Inside each tail boom of a drone, a 40 mm carbon tube must be held to the boom's skins and to the plates that carry the wing's joining tubes. At this station, the front end of the tube, the boom is 72 mm wide and reaches from z 614 to 772 mm, with 0.6 mm skins; the tube's centre is at z 742 in the boom's middle plane, where a 2 mm keel also runs. The plates stand upright with inner faces 33.3 mm to each side of the middle, from z 666 to 727. The part goes in from the side, one to the left and one to the right of the keel; the tail's load reaches it as up to 400 N up or down, and 400 are needed a year.

Because the keel fills the middle plane, the former is made as a half that slides in sideways, and the same piece turned over serves the other side. It is laser cut from 3 mm birch plywood.

Its outline follows the skin's inside with 0.15 mm for glue. A half round of 40.2 mm diameter fits over the tube's flank: 400 N on about 19 x 3 mm is 7 MPa, well under the 40 or so that birch bears.

The outer edge is notched 61.2 mm high for the side plate. The load passes there through 61 x 3 mm of glue at about 2 MPa, even if the skin takes none of it.

An upright slot, 17 mm wide, is cut out below the tube. It leaves a band of wood to the keel and another to the plate.

CAD program (CadQuery, mm):

```python
"""Boom former 1: half a former, which holds the tube's front end between the side plates. It is drawn flat: x runs outward from the boom's middle plane, y is the brief's z, and the thickness lies along z."""

import math
import cadquery as cq


def tan(degrees):
    return math.tan(math.radians(degrees))


BOOM_SKIN = 0.6
BOND, FILLED_BOND = 0.1, 0.15  # glue lines: between cut faces, and against a curved or free-formed face
PLAY = 0.2  # in slots and round tubes
PLY = 2
PLY_FLOOR = 3
BOOM_HALF = 36
BOOM_RIDGE = 3
BOOM_ROWS = [
    (1078, 5, 672, 688, 0.92, 0.46), (1094, 23, 642, 718, 0.92, 0.44), (1129, 33, 623, 746, 0.92, 0.36), (1200, BOOM_HALF, 615, 767, 0.92, 0.28), (1330, BOOM_HALF, 614, 774, 0.92, 0.26),
    (1720, BOOM_HALF, 619, 768, 0.92, 0.28), (2300, 34, 625, 755, 0.92, 0.33), (2900, 31, 630, 741, 0.98, 0.42), (2945, 31, 630, 741, 0.98, 0.42),
]
BOOM_TUBE = 40
BOOM_TUBE_AT = (1250, 742)
BOOM_TUBE_DIP = 1
DOUBLER_Z = (666, 727)


def faired(rows, at, ease=lambda v: v):
    """The row at a station, on curves that pass through the given rows and never overshoot them."""
    marks = [ease(r[0]) for r in rows]
    k = min(max(sum(mark <= ease(at) for mark in marks) - 1, 0), len(rows) - 2)
    step = marks[k + 1] - marks[k]
    t = (ease(at) - marks[k]) / step

    def slope(i, c):
        rates = [(rows[j + 1][c] - rows[j][c]) / (marks[j + 1] - marks[j]) for j in (i - 1, i) if 0 <= j < len(rows) - 1]
        return 2 * rates[0] * rates[-1] / (rates[0] + rates[-1]) if rates[0] * rates[-1] > 0 else 0

    return [(1 + 2 * t) * (1 - t) ** 2 * rows[k][c] + t * t * (3 - 2 * t) * rows[k + 1][c] + t * (1 - t) * step * ((1 - t) * slope(k, c) - t * slope(k + 1, c)) for c in range(1, len(rows[0]))]


def inset(outline, at, wall):
    """The points of outline(at) moved in by a wall measured square to the surface."""
    points, before, after = outline(at), outline(at - 0.05), outline(at + 0.05)
    sides = [cq.Vector(b[1] - a[1], a[0] - b[0]).normalized() for a, b in zip(points, points[1:])]
    out = []
    for k, (point, a, b) in enumerate(zip(points, before, after)):
        first, second = sides[max(k - 1, 0)], sides[min(k, len(sides) - 1)]
        mitre = (first + second) * (1 / (1 + first.dot(second)))
        flare = (cq.Vector(*b) - cq.Vector(*a)).dot(mitre.normalized()) / 0.1
        moved = cq.Vector(*point) - mitre * (wall * math.hypot(1, flare))
        out.append((moved.x, moved.y))
    return out


def oval(half, bottom, top, low, high, keel=0, ridge=0):
    """Control points of half a section from keel to crown: belly, corner, flat side, corner, top."""
    def corner(start, apex, end):
        return [p.toTuple()[:2] for p in (start, start + (apex - start) * 0.56, end + (apex - end) * 0.56, end)]

    foot, crown = cq.Vector(0, bottom), cq.Vector(0, top)
    chine, shoulder = cq.Vector(half, bottom + half * tan(keel)), cq.Vector(half, top - half * tan(ridge))
    side = shoulder - chine
    return [(0, bottom), *corner(chine + (foot - chine) * low[0], chine, chine + side * low[1]), *corner(shoulder - side * high[1], shoulder, shoulder + (crown - shoulder) * high[0]), (0, top)]


def oval_inset(outline, y, wall):
    points = inset(outline, y, wall)
    for end, beside in ((0, 1), (-1, -2)):
        (x0, z0), (x1, z1) = points[end], points[beside]
        points[end] = (0, z0 - x0 * (z1 - z0) / (x1 - x0))
    return points


def boom_outline(y):
    half, bottom, top, *corner = faired(BOOM_ROWS, y, lambda v: math.sqrt(v - BOOM_ROWS[0][0] + 1))
    return oval(half, bottom, top, corner, corner, keel=BOOM_RIDGE, ridge=BOOM_RIDGE)


def tube_z(y, side=0):
    """The boom tube's axis (0), or the glue line on top of it (1) or under it (-1)."""
    return BOOM_TUBE_AT[1] - (y - BOOM_TUBE_AT[0]) * tan(BOOM_TUBE_DIP) + side * (BOOM_TUBE / 2 + BOND)


BOOM_SLEEVE = 2 * (BOOM_HALF - BOOM_SKIN - BOND)
BETWEEN_DOUBLERS = BOOM_SLEEVE - 2 * PLY

y, thick = 1262, PLY_FLOOR
points = oval_inset(boom_outline, y, BOOM_SKIN + FILLED_BOND)
bottom, top = points[0][1] + 14, tube_z(y, -1) - 5

# half the boom's section
former = (
    cq.Workplane("XY")
    .moveTo(*points[0])
    .lineTo(*points[1])
    .bezier(points[2:5], includeCurrent=True)
    .lineTo(*points[5])
    .bezier(points[6:9], includeCurrent=True)
    .lineTo(*points[9])
    .close()
    .extrude(thick)
)

# room for the keel, the tube and the doubler
former = (
    former
    .moveTo(0, (points[0][1] + points[-1][1]) / 2)
    .rect(PLY + 2 * BOND, points[-1][1] - points[0][1] + 10)
    .cutBlind(thick)
    .moveTo(0, tube_z(y + thick / 2))
    .circle((BOOM_TUBE + PLAY) / 2)
    .cutBlind(thick)
    .moveTo(BETWEEN_DOUBLERS / 2 - BOND, sum(DOUBLER_Z) / 2)
    .rect(10, DOUBLER_Z[1] - DOUBLER_Z[0] + PLAY, centered=(False, True))
    .cutBlind(thick)
)

# lightening slot
result = (
    former
    .moveTo(points[4][0] / 2 - 1, (bottom + top) / 2)
    .slot2D(top - bottom, points[4][0] - 18, 90)
    .cutBlind(thick)
)
```
